A mobile load bank breathes through a louvred hood on each end wall. This part is the hood's right side, seen from outside. Sizes in mm from the middle of the air opening on the wall's outer face: x right, y up, z outward.

- The wall offers five M6 threads at x = 421, y = 0, ±240 and ±443.
- Hood roof and sill end at x = 403.5. Their outer faces start at y = 425 and -425 and fall outward at 15°.
- Eleven louvre blades end on the same plane, between z = 6 and 50.
- Inside lies a stay bracket with M5 threads at (y, z) = (-412, 34) and (-438, 99). The stay loads it with up to 162 N.
- A flap shuts across the front at z = 117, with its edge at x = 405.
- It stands in rain, from -20 °C outside to 140 °C exhaust air.
- 400 are needed a year.

The cheek has to join wall, roof, sill and blades, and take the push of a stay. All of these meet flat faces, so one sheet with one square fold is enough: 1.5 mm mild steel, laser cut, folded, and powder coated with the hood against rain.

The web's inner face lies at x = 403.5, where roof, sill and blades end. Its top and bottom edges fall outward at 15°, flush with the roof's and sill's outer faces. It is 114 mm deep, which leaves 3 mm to the shut flap.

The wall flange turns outward and reaches 35 mm beyond the web. Its screws stand 16 mm outside the flap's edge, so they can be reached with the flap shut. The flange is 916 mm high, longer than the web, because at the wall the end screws at ±443 lie above and below it. The five wall holes are 7 mm for M6; the two for the bracket are 5.5 mm for M5.

The model, in OpenSCAD:

```openscad
// Right cheek.

$fn = 96;

SKIN = 1.5;
CLEARANCE_5 = 5.5;
CLEARANCE_6 = 7;
HOOD_W = 810;
HOOD_H = 850;
HOOD_DEPTH = 114;
HOOD_SLOPE = 15;
HOOD_FLANGE_W = 880;
HOOD_FLANGE_H = 916;
HOOD_SCREW_U = 421;
HOOD_SCREW_V = [-443, -240, 0, 240, 443];
BRACKET_SCREWS = [[-412, 34], [-438, 99]];  // v, z

web = (HOOD_W - SKIN) / 2;
bend = [HOOD_W / 2 + SKIN, 2 * SKIN];  // centre of the bend, x and z
eps = 0.1;

function hood_fall(z) = z * tan(HOOD_SLOPE);

function arc(centre, r, from, to, steps = 24) =
    [for (i = [0:steps])
        let (a = from + (to - from) * i / steps)
        centre + r * [cos(a), sin(a)]];

// The section of the folded sheet; the inside radius is one thickness.
module folded() {
    polygon(concat(
        [[web - SKIN / 2, HOOD_DEPTH]],
        arc(bend, 2 * SKIN, 180, 270),
        [[HOOD_FLANGE_W / 2, 0], [HOOD_FLANGE_W / 2, SKIN]],
        arc(bend, SKIN, 270, 180),
        [[web + SKIN / 2, HOOD_DEPTH]]
    ));
}

// What the web loses beyond the sloping top and bottom of the hood.
module slope_cut() {
    depth = 2 * SKIN + eps;
    top = HOOD_DEPTH + eps;
    translate([bend[0], 0, 0])
        rotate([90, 0, 90])
            translate([0, 0, -depth])
                linear_extrude(depth)
                    for (way = [-1, 1]) {
                        root = way * HOOD_H / 2 - hood_fall(2 * SKIN);
                        tip = way * HOOD_H / 2 - hood_fall(top);
                        clear = way * HOOD_H;
                        polygon([[root, -eps], [clear, -eps], [clear, top], [tip, top], [root, 2 * SKIN]]);
                    }
}

difference() {
    rotate([90, 0, 0])
        linear_extrude(HOOD_FLANGE_H, center = true)
            folded();

    slope_cut();

    for (v = HOOD_SCREW_V)
        translate([HOOD_SCREW_U, v, SKIN / 2])
            cylinder(d = CLEARANCE_6, h = SKIN + 2 * eps, center = true);

    for (p = BRACKET_SCREWS)
        translate([web, p[0], p[1]])
            rotate([90, 0, 90])
                cylinder(d = CLEARANCE_5, h = SKIN + 2 * eps, center = true);
}
```
